Owners of a small floor toy open this door after every hour and a half or so of play to change an LR44 cell, and children must not manage it without a tool. With x toward the tail and z up from the floor, the door meets the tub at z 5.4 on an egg-shaped outline, 6.9 mm in radius about x 8.4 and 4 mm about x 16.2; in front the tub offers two openings 3.2 mm wide at y ±2.3, from z 5.2 to 6.6, above its floor. The cell, 11.6 mm across, rests at z 6.4 and is pushed down with 0.9 N, and at x 17.5 a 1.4 by 6 mm screw with a waist 0.9 mm thick and 2.7 mm long goes up into the lid's boss, which begins at z 6.4, and must never drop out of the door; its head is 2.7 mm across and 1.15 mm high. Keep 2.5 mm clear of the floor and survive table drops; 300,000 a year.

A hook in front and one screw behind make the door tool-only with a single fastener. It is a shallow dish in clear ABS, injection moulded, with 1 mm walls and its underside at z 3.1.

Two tongues, 3 mm wide and 1.1 mm thick, reach over the tub's floor. A bare tongue would hang on the dish's 1 mm rim alone when the toy is dropped, so 0.9 mm gussets behind both edges tie each one to the dish and to the ring that carries the cell. That ring has a 4 mm outer radius and tops out at z 6.4.

The screw passes through a land 0.7 mm thick with a 1.15 mm hole. Its thread cuts through once; after that the waist runs free and the 1.4 mm thread keeps the screw from falling straight out. That overlap is only 0.125 mm a side, and alone it would let the screw wind out through the thread it has cut if a thumb held the door shut against the cell's push: the tip, at z 10.4, must come down 4 mm to leave the lid's boss, but the waist gives only 2.7 - 0.7 = 2 mm before the thread is back in the land. So a recess above the land, 2.6 mm wide and 0.3 mm deep, holds a spring-steel clip 0.2 mm thick and 2.2 mm across. Once the screw is through the land, and before the door goes on the tub, the clip is snapped onto the waist there. It stops the thread short of the land after 2 - 0.2 = 1.8 mm, and the last 2.2 mm of the screw's way then push the door open. The screw's hold still needs a pull test, and a check that turning it further does not force the clip off the waist. A counterbore takes the screw's head.

The part in CadQuery (millimetres):

```python
"""Battery door."""

from math import hypot, radians, tan
import cadquery as cq

SIDES = (1, -1)
WALL = 1
DRAFT = 1
SLOPE = tan(radians(DRAFT))
LEAD_IN = 0.3
PLAY = 0.1  # on each side of what lies in a moulded seat
SEAM_Z = 10.2  # between tub and lid
FLOOR_Z = 5.2  # top of the tub's floor, over which the tongues reach
POCKET_X, POCKET_R = 8.4, 6
BULGE_R = POCKET_R + WALL
TAIL_X, TAIL_R = 16.2, 4.1
DOOR_Z = 3.1
DOOR_SEAM_Z = 5.4
DOOR_ROUND = 2.1
DOOR_INSET = SLOPE * (SEAM_Z - DOOR_SEAM_Z)  # the door carries on the tub's draft
SILL_Z = DOOR_SEAM_Z + WALL  # top of the tub's floor at the tail, and the cell's underside
TONGUE_X, TONGUE_Y, TONGUE_W, TONGUE_L = 0.7, 2.3, 3, 4  # the door's two tongues
GUSSET_T = 0.9  # behind both edges of each tongue, back to the cell's seat
SEAT_R = 4  # ring in the door under the cell
CLIP_SEAT_D, HEAD_SEAT_D = 2.6, 3  # for the clip on the screw's waist, and for the screw's head
DOOR_SCREW_X, DOOR_SCREW_Z = 17.5, 4.4
LAND_D, LAND_T = 1.15, 0.7


def rear_plan(plane, inset=0.0):
    """An egg: round about the cell, with two long arcs into the round tail."""
    r, t, run = BULGE_R - inset, TAIL_R - inset, TAIL_X - POCKET_X
    long_r = (run**2 + r**2 - t**2) / (2 * (r - t))
    reach = hypot(run, long_r - r)
    joint_x, joint_y = TAIL_X + t * run / reach, t * (long_r - r) / reach
    return (
        cq.Workplane(plane)
        .moveTo(POCKET_X, r)
        .threePointArc((POCKET_X - r, 0), (POCKET_X, -r))
        .tangentArcPoint((joint_x, -joint_y), relative=False)
        .threePointArc((TAIL_X + t, 0), (joint_x, joint_y))
        .tangentArcPoint((POCKET_X, r), relative=False)
        .close()
    )


def dish(inset=0.0):
    downward = cq.Plane((0, 0, DOOR_SEAM_Z), (1, 0, 0), (0, 0, -1))
    return (
        rear_plan(downward, DOOR_INSET + inset)
        .extrude(DOOR_SEAM_Z - DOOR_Z - inset, taper=DRAFT)
        .faces("<Z")
        .edges()
        .fillet(DOOR_ROUND - inset)
    )


def cell_seat():
    return (
        cq.Workplane("XY", origin=(POCKET_X, 0, DOOR_Z + WALL / 2))
        .circle(SEAT_R)
        .circle(SEAT_R - WALL)
        .extrude(SILL_Z - DOOR_Z - WALL / 2)
        .faces(">Z")
        .edges(cq.selectors.RadiusNthSelector(-1))
        .chamfer(0.2)
    )


def gussets():
    """They tie the tongues to the dish's floor and the cell's seat."""
    height = SILL_Z - DOOR_Z - WALL / 2
    shift = (TONGUE_W - GUSSET_T) / 2
    between = (
        cq.Workplane("XY", origin=(POCKET_X, 0, DOOR_Z + WALL / 2))
        .circle(POCKET_R + PLAY)
        .circle(SEAT_R - WALL / 2)
        .extrude(height)
    )
    return (
        cq.Workplane("XY", origin=(0, 0, DOOR_Z + WALL / 2))
        .pushPoints([(POCKET_X / 2, side * TONGUE_Y + edge * shift) for side in SIDES for edge in SIDES])
        .rect(POCKET_X, GUSSET_T)
        .extrude(height)
        .intersect(between)
    )


def tongues():
    under = FLOOR_Z + PLAY
    pocket = cq.Workplane("XY", origin=(POCKET_X, 0, DOOR_Z)).circle(POCKET_R).extrude(SILL_Z)
    return (
        cq.Workplane("XY", origin=(TONGUE_X, 0, under))
        .pushPoints([(0, side * TONGUE_Y) for side in SIDES])
        .box(TONGUE_L, TONGUE_W, SILL_Z - under, centered=(False, True, False))
        .faces("<X")
        .edges(">Z")
        .chamfer(LEAD_IN)
        .cut(pocket)
    )


def door_skin():
    screw_head = cq.Plane((DOOR_SCREW_X, 0, DOOR_Z), (1, 0, 0), (0, 0, -1))
    return (
        dish()
        .union(cell_seat())
        .union(tongues())
        .union(gussets())
        .copyWorkplane(cq.Workplane(screw_head))
        .cboreHole(LAND_D, HEAD_SEAT_D, DOOR_SCREW_Z - DOOR_Z)
    )


def door_room():
    boss_h = DOOR_SEAM_Z - DOOR_Z
    boss = (
        cq.Workplane("XY", origin=(DOOR_SCREW_X, 0, DOOR_Z))
        .circle(HEAD_SEAT_D / 2 + WALL + SLOPE * boss_h)
        .extrude(boss_h, taper=DRAFT)
    )
    # the clip lies in it and keeps the screw's thread off the land
    clip_seat = (
        cq.Workplane("XY", origin=(DOOR_SCREW_X, 0, DOOR_SCREW_Z + LAND_T))
        .circle(CLIP_SEAT_D / 2)
        .extrude(DOOR_SEAM_Z - DOOR_SCREW_Z - LAND_T)
    )
    return dish(WALL).cut(cell_seat()).cut(gussets()).cut(boss).union(clip_seat)


door = door_skin().cut(door_room())

result = door
```
